On the rear shaft end of a pneumatic swing actuator, a small lever carries a 3 x 3 mm magnet past reed switches that lie outside a 16 mm bore, 5 to 13 mm behind the actuator's rear boss. The shaft is 4 mm thick, stands 6.2 mm out of that boss, and has a flat 1.5 mm from its axis over the last 4.5 mm; the magnet must sit 120° round from the flat, anticlockwise seen from the rear. A fixed post begins 12.6 mm behind the boss, the lever reverses at up to 59 rad/s without slipping, a dealer must be able to fit it with a hex key, and 3,000 a year are required.

The magnet wants to be near the bore and the lever light, so it is moulded in PBT-GF30, which does not disturb the field.

A 9 mm hub, 7 mm long, slides on the shaft with a 4.15 mm bore. An arm 5 mm thick holds the magnet 4.9 mm off the axis and reaches 7.4 mm, leaving 0.6 mm to the bore. It is 9 mm long, with the magnet bonded in its rear end. From the front a 3 mm core hole leaves a 1.5 mm floor and keeps the walls even.

An M2.5 set screw on the flat fixes the angle. At 0.1 N m it pulls about 200 N, and a thread cut in resin would creep. A boss 7 mm wide therefore holds a brass insert, 3.5 x 4 mm, pressed in hot. The resin round it sees 200 / (π × 3.5 × 4) = 4.5 MPa in shear. A side pin in the mould cores its hole at 3.2 mm. In a hole of 3.5 mm, the insert's own size, the knurl would find no resin to grip and the screw would pull the insert out; 3.2 mm gives it 0.15 mm a side.

The model, in CadQuery:

```python
"""Magnet lever. A hub with the magnet's arm, and a boss for the set screw's insert over the shaft's flat.

Origin on the shaft's axis in the lever's front face, 0.5 mm behind the actuator's rear boss; -z points to the rear, and the flat faces -y.
"""

from math import cos, radians, sin
import cadquery as cq

DRAFT = 0.75
MOULD_PLAY = 0.15  # on the diameter of a moulded slip fit
REAR_BEARING = (4, 8, 3, 5.5)  # MR84
MAGNET_D, MAGNET_H = 3, 3
INSERT_D, INSERT_HOLE_D = 3.5, 3.2  # the hot insert's knurl beds in the resin between the two
GUARD_ANGLE = -30
WALL = 1.5
MAGNET_HUB_D = 9
MAGNET_HUB_L = 2 * INSERT_D
MAGNET_ARM_W, MAGNET_ARM_L, MAGNET_R = 5, 9, 4.9
MAGNET_ANGLE = GUARD_ANGLE + 180  # opposite the post in mid swing, so that a switch's holder reaches 41 degrees past either end of the swing
SET_SCREW_Z = -MAGNET_HUB_L / 2
SET_BOSS_W, SET_BOSS_END, SET_BOSS_R = 2 * INSERT_D, 7, 1  # holds the insert in which the set screw pulls


def polar(r, angle):
    return r * cos(radians(angle)), r * sin(radians(angle))


MAGNET_AT = polar(MAGNET_R, MAGNET_ANGLE)

boss = cq.Sketch().rect(SET_BOSS_W, SET_BOSS_END).vertices().fillet(SET_BOSS_R).reset()
lever = (
    cq.Workplane("XY")
    .placeSketch(boss.moved(cq.Location(cq.Vector(0, -SET_BOSS_END / 2, 0))))
    .extrude(-MAGNET_HUB_L, taper=DRAFT)
)
for at, d, length in (((0, 0), MAGNET_HUB_D, MAGNET_HUB_L), (MAGNET_AT, MAGNET_ARM_W, MAGNET_ARM_L)):
    lever = lever.union(cq.Workplane("XY").pushPoints([at]).circle(d / 2).extrude(-length, taper=DRAFT))
lever = lever.copyWorkplane(cq.Workplane("XY")).pushPoints([(0, 0)]).hole(REAR_BEARING[0] + MOULD_PLAY)
# The magnet's pocket, and a core from the other end that keeps the wall even
lever = lever.cut(
    cq.Workplane("XY", origin=(0, 0, -MAGNET_ARM_L))
    .pushPoints([MAGNET_AT])
    .circle((MAGNET_D + MOULD_PLAY) / 2)
    .extrude(MAGNET_H)
)
lever = (
    lever.copyWorkplane(cq.Workplane("XY"))
    .pushPoints([MAGNET_AT])
    .hole(MAGNET_D, MAGNET_ARM_L - MAGNET_H - WALL)
)
lever = lever.cut(
    cq.Workplane("XZ").center(0, SET_SCREW_Z).circle(INSERT_HOLE_D / 2).extrude(MAGNET_HUB_D)
)

result = lever
```
